A mitre saw stands on a sheet-steel cabinet, and the cabinet needs a foot. Positions are from the floor and the cabinet's centre.

- Two side walls of 1.5 mm sheet stand on the foot, 50 mm above the floor. Their outer faces are at x = ±280 mm and run from y = −200 to 200 mm.
- The saw weighs 110 kg; take all of it as carried through these walls.
- A chip bin, 300 x 240 mm, stands inside the cabinet on the foot, so the top must be flat and closed.
- Two M8 floor anchors at x = ±296 mm, y = 0, reached from outside the cabinet.
- Floor space: 700 x 550 mm at most.
- Workshop floor with oil, chips and wet cleaning.
- 400 a year.

The foot has to spread two line loads and stay flat under a bin. I make it from 2 mm mild steel, laser-cut and folded into a shallow tray that stands upside down. The top is 620 x 465 mm, and four skirts reach 50 mm down to the floor.

The top runs 30 mm past each side wall. That gives a ledge for the anchors, with 9 mm holes for M8. It also keeps the walls close to the side skirts. Half the saw's weight, 540 N, acts 30 mm from the skirt on a 400 mm long strip of plate: 16,200 N·mm / 267 mm³ = 61 MPa, well inside the steel's 235 MPa.

The ledge alone can't take a tightened anchor, because the plate hangs 48 mm above the floor there. An M8 anchor tightened to 15 N·m pulls with about 15,000 / (0.2 x 8) = 9,400 N. Even with the plate held at both wall and skirt, 30 mm apart, and the pull spread over 60 mm of it, that gives 9,400 x 30 / 8 = 35,250 N·mm / 40 mm³ = 880 MPa, and the plate bends. So each anchor gets a zinc-plated steel spacer tube, 18 mm outside, 10 mm inside and 48 mm long, slipped over its stud before the foot is lowered onto it. The tube takes the pull straight to the floor, at 9,400 N / 176 mm² = 53 MPa. With tube, plate, washer and nut to pass, the studs must stand at least 60 mm out of the floor. The two tubes are loose parts, packed with the foot, so the CAD model below is of the folded sheet alone.

All bends have a 2 mm inside radius, so one press-brake tool does them. Each corner has a 5 mm relief so the bends don't tear, and the skirts close to a 0.4 mm gap. The walls can be welded straight to the flat top, and the whole stand is then coated together.

CAD program (FreeCAD, mm):

```python
"""Plinth, drawn upside down: its top face is at z = 0 and its skirts end at the floor, z = 50."""

import FreeCAD as App
import Part
from FreeCAD import Vector

BEND_R = 2
PLATE = 2
PLINTH_W, PLINTH_D, PLINTH_H, ANCHOR_X = 620, 465, 50, 296


def bend(start, end, centre):
    """A quarter arc from start to end."""
    radius = start.distanceToPoint(centre)
    outward = ((start + end) * 0.5 - centre).normalize()
    return Part.Arc(start, centre + outward * radius, end)


def folded(half_width, half_length, t):
    """A sheet folded up along two sides, open at its ends."""
    w, r = half_width, max(BEND_R, t) + t
    p = [
        Vector(px, -half_length, pz)
        for px, pz in (
            (-w, PLINTH_H),
            (-w, r),
            (r - w, 0),
            (w - r, 0),
            (w, r),
            (w, PLINTH_H),
            (w - t, PLINTH_H),
            (w - t, r),
            (w - r, t),
            (r - w, t),
            (t - w, r),
            (t - w, PLINTH_H),
        )
    ]
    left = Vector(r - w, -half_length, r)
    right = Vector(w - r, -half_length, r)
    profile = [
        Part.LineSegment(p[0], p[1]),
        bend(p[1], p[2], left),
        Part.LineSegment(p[2], p[3]),
        bend(p[3], p[4], right),
        Part.LineSegment(p[4], p[5]),
        Part.LineSegment(p[5], p[6]),
        Part.LineSegment(p[6], p[7]),
        bend(p[7], p[8], right),
        Part.LineSegment(p[8], p[9]),
        bend(p[9], p[10], left),
        Part.LineSegment(p[10], p[11]),
        Part.LineSegment(p[11], p[0]),
    ]
    wire = Part.Wire([c.toShape() for c in profile])
    return Part.Face(wire).extrude(Vector(0, 2 * half_length, 0))


w, d, t = PLINTH_W / 2, PLINTH_D / 2, PLATE
zone = BEND_R + t + 1

long_walls = [
    Part.makeBox(2 * w, t, PLINTH_H - zone, Vector(-w, y, zone)) for y in (d - t, -d)
]
side_length = 2 * (d - t - 0.4)
side_walls = [
    Part.makeBox(t, side_length, PLINTH_H - zone, Vector(x, -side_length / 2, zone))
    for x in (w - t, -w)
]
# A loose spacer tube, 18 x 10 x 48, goes round each anchor between floor and plate
anchor_holes = [
    Part.makeCylinder(9 / 2, PLATE, Vector(x, 0, 0)) for x in (ANCHOR_X, -ANCHOR_X)
]

side_fold = folded(w, d - zone, t)
long_fold = folded(d, w - zone, t).rotated(Vector(0, 0, 0), Vector(0, 0, 1), 90)

result = (
    side_fold.multiFuse([long_fold] + long_walls + side_walls)
    .cut(anchor_holes)
    .removeSplitter()
)
Part.show(result)
```
